- Closes the end of a scooter's brake cover and keeps its sleeve in place.
- Datum: the sleeve's end plane and the motor's axis, Y up, in mm.
- Sleeve: 70 across, wall 1.6. At the top a collar 37 wide reaches radius 37.6. A slot inside the collar, 33.2 wide at the end plane, is for a hand lever.
- Lever: 12 wide, swings 15° from upright toward −X and comes within 0.7 of the plane, on the inside.
- Microswitch: its body, within X −10 to 12 and Y −27 to −12.5, ends 0.1 inside the plane; two screw heads, 4 across, stand 1.5 outside the plane at (5, −23) and (−4, −20).
- Brake socket, in a notch of the sleeve: X 25 to 35, Y 0.8 to 7.2, its top 1.7 inside the plane.
- Magnet housing, steel: 6.5 inside the plane, with M3 threads at radius 30, at 165 and 345°.
- The frame is 14.5 outside the plane.
- It meets rain, knocks and parcel handling.
- 20,000 a year.

Only the switch's screws stand in the way of a flat lid. Raising the whole lid for them would waste length, so a hump of 29 × 16 mm covers just that spot. It is 4 mm high and hollow, which keeps the wall near 1.8 mm and avoids sink marks.

As drawn, the hump is too small. Its hollow ends at Y −25.4, and beyond that a corner of the switch's body lies only 0.1 mm under the lid. Switch and posts can vary by more, and then the lid rests on the switch instead of its posts. The hump must become 29 × 19 mm, centred at Y −19.7: with walls of 1.6 its hollow then runs from Y −27.6 to −11.8 and spans the whole body.

Glass-filled nylon, PA6-GF30, stands knocks and weather, and a simple two-part mould makes the shape, with draft on the rim, the hump and the posts.

The outline follows the sleeve and its collar. A lip 1.5 mm deep enters the sleeve with 0.25 mm of play and centres the lid. It is left out across the lever's slot, where two small tongues locate the lid instead.

Two hollow posts reach 6.5 mm down to the steel housing. The M3 screws therefore clamp a short column rather than bend the thin lid, while its edge holds the sleeve.

The model, in build123d:

```python
"""Brake lid.

Z = 0 is the sleeve's end plane, and Z points outward. X_BRAKE_BACK and X_LID are places along the motor's axis
from another origin: only their difference counts here.
"""

from math import cos, radians, sin
from build123d import *

AXLE = (0, 0)
DRAFT = 1.5
X_BRAKE_BACK = 166
X_LID = 172.5
LID = 1.8
SLEEVE_END_R = 35
SLEEVE_WALL = 1.6
COLLAR_R = 37.6
COLLAR_WIDTH = 37
LID_SCREW_R, LID_SCREW_ANGLES = 30, (165, 345)
PAD, PAD_AT = (29, 16, 4), -19


def polar(r, angle, centre=(0, 0)):
    return centre[0] + r * cos(radians(angle)), centre[1] + r * sin(radians(angle))


def ring_of(r, angles, centre=(0, 0)):
    return [polar(r, a, centre) for a in angles]


def both_sides(points):
    return [(side * u, v) for u, v in points for side in (-1, 1)]


def circles(*rounds, blend=0, extra=()):
    """Circles (centre, radius) and other outlines run together, their inside corners blended."""
    with BuildSketch() as sketch:
        for centre, r in rounds:
            with Locations(centre):
                Circle(r)
        for shape in extra:
            add(shape)
        if blend:
            fillet(kinks(sketch.face()), blend)
    return sketch.sketch


def kinks(face):
    """The corners of an outline at which its edges don't run on smoothly."""
    found = []
    for vertex in face.vertices():
        ways = [e.tangent_at(0 if (e @ 0 - Vector(vertex)).length < 1e-4 else 1) for e in face.edges() if min((e @ t - Vector(vertex)).length for t in (0, 1)) < 1e-4]
        if len(ways) == 2 and abs(ways[0].dot(ways[1])) < 0.999:
            found.append(vertex)
    return found


def tier(sketch, start, end, slope=DRAFT, edge=0):
    """A moulded block or pocket from one height to another, with its draft and a rounded rim at the end."""
    foot = Plane((0, 0, start), z_dir=(0, 0, 1 if end > start else -1))
    with BuildPart() as block:
        extrude(Pos(0, 0, start) * sketch, abs(end - start), dir=foot.z_dir)
        draft([f for f in block.faces() if abs(f.normal_at().Z) < 0.5], foot, slope)
        if edge:
            fillet(level(block.part, end), edge)
    return block.part


def level(part, z):
    return part.edges().filter_by_position(Axis.Z, z - 1e-3, z + 1e-3)


def collar_outline(inset=0.0):
    with BuildSketch() as collar:
        Circle(COLLAR_R)
        with Locations((0, 26)):
            Rectangle(COLLAR_WIDTH - 2 * inset, 20, align=(Align.CENTER, Align.MIN), mode=Mode.INTERSECT)
    return collar.sketch


lip_r, notch = SLEEVE_END_R - SLEEVE_WALL - 0.25, COLLAR_WIDTH / 2 - SLEEVE_WALL - 0.5
with BuildPart() as lid:
    add(tier(circles((AXLE, SLEEVE_END_R), extra=[collar_outline(0.25)]), 0, LID, slope=2))
    with BuildSketch(mode=Mode.PRIVATE) as pad:
        with Locations((0, PAD_AT)):
            RectangleRounded(PAD[0], PAD[1], 2.5)
    add(tier(pad.sketch, LID, LID + PAD[2], slope=3, edge=1))
    with BuildSketch(mode=Mode.PRIVATE) as recess:
        with Locations((0, PAD_AT)):
            RectangleRounded(PAD[0] - 2 * SLEEVE_WALL, PAD[1] - 2 * SLEEVE_WALL, 1)
    add(tier(recess.sketch, 0, PAD[2], slope=3), mode=Mode.SUBTRACT)
    with BuildSketch():  # a lip in the sleeve, open for the lever, with two tongues in the sleeve's slot
        Circle(lip_r)
        Circle(lip_r - 1.2, mode=Mode.SUBTRACT)
        Rectangle(2 * (notch - 1.2), lip_r + 1, align=(Align.CENTER, Align.MIN), mode=Mode.SUBTRACT)
        with Locations(*both_sides([(notch - 0.6, 29.7)])):
            Rectangle(1.2, 3.4)
    extrude(amount=-1.5)
    for point in ring_of(LID_SCREW_R, LID_SCREW_ANGLES):
        add(tier(circles((point, 3.2)), 0, X_BRAKE_BACK - X_LID, slope=1))
        add(tier(circles((point, 1.8)), X_BRAKE_BACK - X_LID, LID, slope=1), mode=Mode.SUBTRACT)

result = lid.part
```
